Please design the front half of a 480 V three-pole breaker's case. It closes the rear half, guides arc gas out and lets the toggle through.

From the middle of the breaker's back (x across, y to the line end, z forward):
- Rear half: rim at z 58, 76.2 x 160; poles at x 0 and ±25.4, with terminal rooms 14 wide.
- Earthed M4 mounting screws: x ±12.7, y ±60, through both halves; 12.7 mm over surfaces from live rooms.
- Toggle: pivot y -1, z 50; swings 16.5 degrees to the load end, 8 to the line end; stem 12 wide, curved shield 27 wide at radius 50.5.
- Arc chutes: y 32 to 51. Gas leaves at the line end, clear of the lugs at y 64 to 76; the strap's top there is z 14.
- Arm buffers: y 36, seated at z 47.9.
- Operator plate: z 110 to 112, located by its slot, 8.2 high along y, at x 8, y 24.
- Lips on the rear half's rim: 2 high at x ±34.4 to ±36.2, y -55 to 55; 3 high at x ±11.7 to ±13.7, y 35 to 54. Cover screws: x ±12.7, y ±73.
- Openings in the rear half, for the cover to close from the rim down: a cable mouth at both ends of each pole, 8 wide at z 12 and 13.6 at the rim, left open for the cable up to z 19.2 at the line end and z 23 at the load end; load strap slots, 11.4 wide, y -55 to -52, in which the straps stand up to z 36; the ways above the crossbar, which is 12 across at y -10, z 34.
- Trip bar: 6 across, at y -38, z 58, in the mechanism's frame; turns 8 degrees to a stop on the cover. Its button, 3.2 across at the tip, comes through the face at x -25.4, y -47.5.

Lug screws at y ±70 are tightened from the front. Yearly need: 4,000.

Hot gas decides this part, so it is compression moulded in BMC, which does not melt under the arc.

Each pole vents through two slots, 2.6 wide and 28 high, in the line end. A bulkhead at y 61 to 63.8 reaches down to 0.3 above the strap, so the gas rises to the slots instead of passing over the lugs. Under the toggle's opening the ceiling follows the shield at a gap of 0.35, which closes that way toward the operator.

The side walls are mostly 5.3 to 5.7 thick, and cross walls 3 thick brace them against the pressure.

At the joint, a mounting screw's hole lies only about 3.5 from a terminal room. A spigot 10 long round each screw enters the rear half and makes the path 1.6 + 10 + 1.5 = 13 mm, above the 12.7 required.

A peg 7.8 across stands on the raised boss and enters the operator plate's 8.2 slot, so the operator's height is set within 0.2 either way. Posts carry the arm buffers down to z 47.9.

The part in CadQuery (millimetres):

```python
"""Breaker cover."""

import cadquery as cq
from math import atan2, copysign, cos, degrees, radians, sin, tan

DRAFT, CHAMFER, ROOT_FILLET = 0.5, 0.5, 0.7
SLOPE = tan(radians(DRAFT))
PIN_PLAY = 0.1
PEG_TAPER = 3
CASE_W, CASE_L, CASE_SPLIT, CASE_H, CASE_WALL, CASE_FLOOR = 76.2, 160, 58, 96, 3, 4
CASE_GROOVE, ARCH_Y, ARCH_R, KEY_WAY, LOAD_SHIELD = 64, 64.5, 6, 9, (-54, 2.5)  # the shield's edge and height
COVER_RECESSES = (5, [(57, 85), (8, 68), (-71, 78)])
RECESS_DEPTH = 0.9
POLE = 25.4
POLES = (-POLE, 0, POLE)
MOUNT_Y, MOUNT_SEAT, LID_SCREW_Y, LID_SEAT = 60, 62, 73, 64
MOUNTS = [(i * POLE / 2, j * MOUNT_Y) for j in (1, -1) for i in (-1, 1)]
LID_SCREWS = [(i * POLE / 2, j * LID_SCREW_Y) for j in (1, -1) for i in (-1, 1)]
CHAMBER_W = 18
CHAMBER_END = 52
CASE_FILLET, CELL_W = CASE_FLOOR / 2, 14.4  # the radius where walls meet; the width of the cover's cells
WELL_W = 28.6
WELL_Y = -46
LAP = (2, 3)
LAP_Y = (35, 54)
COVER_TIES = (-18, 6)
SIDE_WALLS, RIM_LAP = [way * (POLE + CHAMBER_W / 2) for way in (-1, 1)], (1.8, 110, 2)  # the inner faces of the rear half's side walls; the width, length and height of their lips
HOOD_Y = (31, 35)  # the cover's wall between the mechanism and the arc chutes
POCKET_W = 14
POCKET_Y = (55, 77.5)
MOUTH_W = 8
SHUT_OFF = 3.5
MOUTH_TOP, BULKHEAD_Y, TONGUE_PLAY = {-1: 23, 1: 19.2}, (61, 63.8), 0.15  # -1 is the load end, 1 the line end
EXHAUST, EXHAUST_X, LINE_KEY_WAY = (2.6, 62, 90), 5.4, 6  # a slot's width, from z, to z
SPIGOT = (7.8, 10)  # round each mounting screw, for 12.7 of creepage across the joint of the case
BOSS, TOGGLE_SLOT = (32, 68, 7.5), (13, -23.8, 12)  # width, length, height; the slot's width, from y, to y
LOCATOR_AT, LOCATOR = (8, 24), (7.8, 11)  # a peg on the boss sets the operator's height on the toggle; diameter, length
STRAP_T = 2
STRAP_Z = 12
STRAP_SLOT = 11.4
TERMINAL_Y = 70
PLATE_W = 14.8
BAR_AT = (-10, 34)
BAR_D = 12
OPENING = 25
CARRIER_NOSE = 14
ARM_Z = (-16, -9)
ARM_TIP = (51, -11.5)
BUFFER_Y = 36
BUFFER_HEAD = (7, 4.5)
BUFFER_HOLE = (3, 10)
BUFFERS, BUFFER_POST = [(x, BUFFER_Y) for x in POLES], (7.2, 6.8)  # a post's diameter above and below the cover's rim
TOGGLE_AT = (-1, 50)
SHIELD_R = (48.5, 50.5)
SHIELD_W = 27
SHIELD_PLAY = 0.35
TRIP_AT = (-38, CASE_SPLIT)
TRIP_TURN = 8
TRIP_WAY = 7.2  # the case stays clear of the trip bar, which moves with the frame's ears as they give under load
TRIP_TAIL = (10, 3)
BUTTON_AT = (-POLE, -47.5)
BUTTON_D = 3.2
BUTTON_FOOT = (6.5, 2.5)
BUTTON_GUIDE = 7.5
BUTTON_PLAY = 1  # idle travel, so that the cover can't press the button on the trip bar
RISER_TOP = 36


def swung(point, angle, about=(0, 0)):
    """A point of a piece that is turned by angle about its origin, which lies at about."""
    c, s = cos(radians(angle)), sin(radians(angle))
    return about[0] + point[0] * c - point[1] * s, about[1] + point[0] * s + point[1] * c


def heading(a, b):
    return degrees(atan2(b[1] - a[1], b[0] - a[0]))


def resting(a, b, u, d):
    """The height of a round of this diameter that lies at u on the line from a to b."""
    slope = radians(heading(a, b))
    return a[1] + (u - a[0]) * tan(slope) + d / 2 / cos(slope)


ARM_BACK = [swung(p, OPENING, BAR_AT) for p in ((CARRIER_NOSE, ARM_Z[1]), ARM_TIP)]
BUFFER_Z = resting(*ARM_BACK, BUFFER_Y, BUFFER_HEAD[0]) + BUFFER_HEAD[1] - BUFFER_HEAD[0] / 2
EXHAUSTS = [x + way * EXHAUST_X for x in POLES for way in (-1, 1)]
MOUTH_FLARE = (CASE_SPLIT - STRAP_Z) * tan(radians(SHUT_OFF))
MOUTH = [(-MOUTH_W / 2, STRAP_Z), (MOUTH_W / 2, STRAP_Z), (MOUTH_W / 2 + MOUTH_FLARE, CASE_SPLIT), (-MOUTH_W / 2 - MOUTH_FLARE, CASE_SPLIT)]
TAIL_TOP = TRIP_AT[1] + TRIP_TAIL[1] / 2
BUTTON_Z = TAIL_TOP + BUTTON_PLAY


def plan(z=0):
    """Workplane in x and y; extrudes toward +z."""
    return cq.Workplane("XY", origin=(0, 0, z))


def side(x=0):
    """Workplane in y and z; extrudes toward +x."""
    return cq.Workplane("YZ", origin=(x, 0, 0))


def front(y=0):
    """Workplane in x and z; extrudes toward -y."""
    return cq.Workplane("XZ", origin=(0, y, 0))


def band(z, width, v0, v1, at=(0,)):
    """Rectangles of one width at height z, centred on each x in at."""
    return plan(z).pushPoints([(x, (v0 + v1) / 2) for x in at]).rect(width, abs(v1 - v0))


def rounded_band(width, v0, v1, radius, at=(0,)):
    """A sketch of rectangles with rounded corners, centred on each u in at."""
    return (
        cq.Sketch()
        .push([(u, (v0 + v1) / 2) for u in at])
        .rect(width, v1 - v0)
        .reset()
        .vertices()
        .fillet(radius)
    )


def discs(z, d, centres):
    return plan(z).pushPoints(centres).circle(d / 2)


def case_outline():
    return (
        cq.Sketch()
        .rect(CASE_W, CASE_L)
        .vertices()
        .fillet(1.5)
        .reset()
        .rarray(CASE_W, 2 * CASE_GROOVE, 2, 2)
        .rect(2.5, 3, mode="s")
    )


def exhaust_slots():
    return (
        front(CASE_L / 2)
        .placeSketch(rounded_band(*EXHAUST, 1, at=EXHAUSTS))
        .extrude(CASE_L / 2 - BULKHEAD_Y[0] + CASE_WALL, taper=DRAFT)
    )


def mouth_tongue(way):
    mouth = (
        front(CASE_L)
        .polyline([(u - copysign(TONGUE_PLAY, u), z) for u, z in MOUTH])
        .close()
        .extrude(2 * CASE_L)
    )
    return (
        band(CASE_SPLIT, POLE, way * POCKET_Y[1], way * CASE_L / 2)
        .extrude(MOUTH_TOP[way] - CASE_SPLIT, taper=DRAFT)
        .intersect(mouth)
    )


def shield_vault():
    """The room under the boss follows the toggle's shield, which so closes the toggle's slot against the arc gas."""
    radius = SHIELD_R[1] + SHIELD_PLAY
    return (
        band(CASE_H - 2 * CASE_WALL, SHIELD_W + 2 * SHIELD_PLAY, -radius, radius)
        .extrude(radius, taper=DRAFT)
        .intersect(side(-CASE_W / 2).pushPoints([TOGGLE_AT]).circle(radius).extrude(CASE_W))
        .edges("not %LINE")
        .fillet(ROOT_FILLET)
    )


def cover_cells():
    """The rooms between the cover's walls: the mechanism's well, the cells beside it, and a small one at each end of a pole."""
    height = CASE_H - CASE_WALL - CASE_SPLIT
    ends = [-CHAMBER_END, *[tie + way * CASE_WALL / 2 for tie in COVER_TIES for way in (-1, 1)], HOOD_Y[0]]
    rooms = [(CELL_W, y0, y1, (-POLE, POLE)) for y0, y1 in zip(ends[::2], ends[1::2])]
    rooms += [
        (CELL_W, -CHAMBER_END, 0, (0,)),
        (POCKET_W, POCKET_Y[0], BULKHEAD_Y[0], POLES),
        (POCKET_W, CASE_WALL - ARCH_Y, -POCKET_Y[0], POLES),
    ]
    core = band(CASE_SPLIT, WELL_W, WELL_Y, HOOD_Y[0]).extrude(height, taper=DRAFT)
    for room in rooms:
        core = core.union(band(CASE_SPLIT, *room).extrude(height, taper=DRAFT))
    # The two inward corners of the well stay sharp
    return (
        core.edges("not <Z")
        .filter(lambda e: not (abs(e.Center().x) < 8 and abs(e.Center().y - WELL_Y) < 1))
        .fillet(CASE_FILLET)
    )


def chute_hood():
    """The room over an arc chute, round the post of the arm's buffer."""
    height, radius = CASE_H - CASE_WALL - CASE_SPLIT, BUFFER_POST[0] / 2
    post = (
        cq.Workplane(obj=cq.Solid.makeCone(radius, radius + height * SLOPE, height))
        .rotate((0, 0, 0), (0, 0, 1), -90)
        .translate((0, BUFFER_Y, CASE_SPLIT))
    )
    return (
        band(CASE_SPLIT, PLATE_W, HOOD_Y[1], CHAMBER_END)
        .extrude(height, taper=DRAFT)
        .cut(post)
        .edges("not <Z")
        .fillet(CASE_WALL / 2)
    )


def locator_peg():
    """The peg with its chamfered tip, standing on the boss."""
    d, length = LOCATOR
    tip = 3 * CHAMFER
    return (
        cq.Workplane("XZ", origin=(*LOCATOR_AT, CASE_H + BOSS[2]))
        .polyline([
            (0, 0),
            (d / 2 + length * SLOPE, 0),
            (d / 2 + tip * SLOPE, length - tip),
            (d / 2 - tip, length),
            (0, length),
        ])
        .close()
        .revolve(360, (0, 0, 0), (0, 1, 0))
    )


(boss_w, boss_l, boss_h), (shield_y, shield_h) = BOSS, LOAD_SHIELD
roof, top, y = CASE_H - CASE_WALL, CASE_H + shield_h, TOGGLE_AT[0]
stop_y, stop_z = swung((TRIP_TAIL[0], TRIP_TAIL[1] / 2), TRIP_TURN, TRIP_AT)

cover = plan(CASE_SPLIT).placeSketch(case_outline()).extrude(top - CASE_SPLIT, taper=DRAFT)

# The face steps down from the shield over the load terminals
cover = cover.cut(
    cq.Workplane("XY", origin=(0, shield_y, CASE_H))
    .box(2 * CASE_W, CASE_L - shield_y, CASE_H, centered=(True, False, False))
    .edges("|X")
    .fillet(2)
)
cover = cover.union(
    plan(CASE_H)
    .placeSketch(rounded_band(boss_w, y - boss_l / 2, y + boss_l / 2, 3))
    .extrude(boss_h, taper=3)
)
cover = cover.union(locator_peg())
cover = cover.edges(cq.selectors.NearestToPointSelector((*LOCATOR_AT, CASE_H + boss_h))).fillet(ROOT_FILLET)

cover = cover.cut(cover_cells())
hood = chute_hood()
for x in POLES:
    cover = cover.cut(hood.translate((x, 0, 0)))

# An arch over each load terminal; its floor keeps fingers out and lets the key through
cover = cover.cut(
    plan(top)
    .placeSketch(rounded_band(POCKET_W, -CASE_L, -ARCH_Y, ARCH_R, at=POLES))
    .extrude(CASE_SPLIT + CASE_WALL - top, taper=DRAFT)
)
cover = cover.cut(
    discs(CASE_SPLIT, KEY_WAY, [(x, -TERMINAL_Y) for x in POLES]).extrude(CASE_WALL, taper=DRAFT)
)
cover = cover.cut(shield_vault())

# A post for each arm's buffer, the trip bar's stop, and the guide of the trip button
cover = cover.union(discs(CASE_SPLIT, BUFFER_POST[1], BUFFERS).extrude(BUFFER_Z - CASE_SPLIT, taper=DRAFT))
for d, centre, end in ((6, (BUTTON_AT[0], stop_y), stop_z), (BUTTON_GUIDE, BUTTON_AT, BUTTON_Z + BUTTON_FOOT[1])):
    cover = cover.union(discs(roof, d, [centre]).extrude(end - roof, taper=DRAFT))
cover = cover.cut(discs(BUFFER_Z, BUFFER_HOLE[0], BUFFERS).extrude(BUFFER_HOLE[1]))
cover = cover.cut(discs(CASE_H, BUTTON_D + 0.3, [BUTTON_AT]).extrude(CASE_SPLIT - CASE_H, taper=-DRAFT))
cover = cover.cut(
    band(CASE_SPLIT, LAP[0] + 0.4, LAP_Y[0] - 0.2, LAP_Y[1] + 0.2, at=(-POLE / 2, POLE / 2))
    .extrude(LAP[1] + 0.2, taper=PEG_TAPER)
)
lap_w, lap_l, lap_h = RIM_LAP
lap_end = lap_l / 2 + 3 * PIN_PLAY
cover = cover.cut(
    band(CASE_SPLIT, lap_w + 2 * PIN_PLAY, -lap_end, lap_end, at=[x + copysign(lap_w / 2, x) for x in SIDE_WALLS])
    .extrude(lap_h + 0.2, taper=DRAFT)
)

# Bulkheads keep the arc gas off the line lugs: it rises into the cover, and leaves by two slots a pole at the line end
cover = cover.union(
    band(CASE_SPLIT, POCKET_W - 2 * TONGUE_PLAY, *BULKHEAD_Y, at=POLES)
    .extrude(STRAP_Z + STRAP_T + 2 * TONGUE_PLAY - CASE_SPLIT, taper=DRAFT)
)
cover = cover.cut(exhaust_slots())
cover = cover.union(discs(CASE_SPLIT, SPIGOT[0], MOUNTS).extrude(-SPIGOT[1], taper=DRAFT))

# Tongues close the cable mouths against fingers, and the base's slots at the load end and over the crossbar
for way in (-1, 1):
    tongue = mouth_tongue(way)
    for x in POLES:
        cover = cover.union(tongue.translate((x, 0, 0)))
cover = cover.union(
    band(CASE_SPLIT, STRAP_SLOT - 0.4, -POCKET_Y[0], -CHAMBER_END, at=POLES)
    .extrude(RISER_TOP + 0.5 - CASE_SPLIT, taper=DRAFT)
)
inner, outer = WELL_W / 2, POLE - CHAMBER_W / 2
cover = cover.union(
    band(
        CASE_SPLIT,
        outer - inner,
        BAR_AT[0] - BAR_D / 2,
        BAR_AT[0] + BAR_D / 2,
        at=[way * (inner + outer) / 2 for way in (-1, 1)],
    ).extrude(BAR_AT[1] + 3 - CASE_SPLIT, taper=DRAFT)
)
for d, centre in ((BAR_D + 0.2, BAR_AT), (TRIP_WAY, TRIP_AT)):
    cover = cover.cut(side(SIDE_WALLS[0]).pushPoints([centre]).circle(d / 2).extrude(2 * SIDE_WALLS[1]))
cover = cover.cut(band(roof, *TOGGLE_SLOT).extrude(CASE_WALL + boss_h, taper=DRAFT))
cover = cover.cut(
    discs(CASE_SPLIT, LINE_KEY_WAY, [(x, TERMINAL_Y) for x in POLES]).extrude(CASE_H - CASE_SPLIT, taper=DRAFT)
)
for centres, seat, hole in ((MOUNTS, MOUNT_SEAT, 4.3), (LID_SCREWS, LID_SEAT, 3.9)):
    cover = cover.cut(discs(top, 8.2, centres).extrude(seat - top, taper=DRAFT))
    cover = cover.cut(discs(seat, hole, centres).extrude(CASE_SPLIT - SPIGOT[1] - seat, taper=-DRAFT))
recess_d, recesses = COVER_RECESSES
for way in (-1, 1):
    cover = cover.cut(
        side(way * CASE_W / 2 - RECESS_DEPTH).pushPoints(recesses).circle(recess_d / 2).extrude(2 * RECESS_DEPTH)
    )

result = cover
```
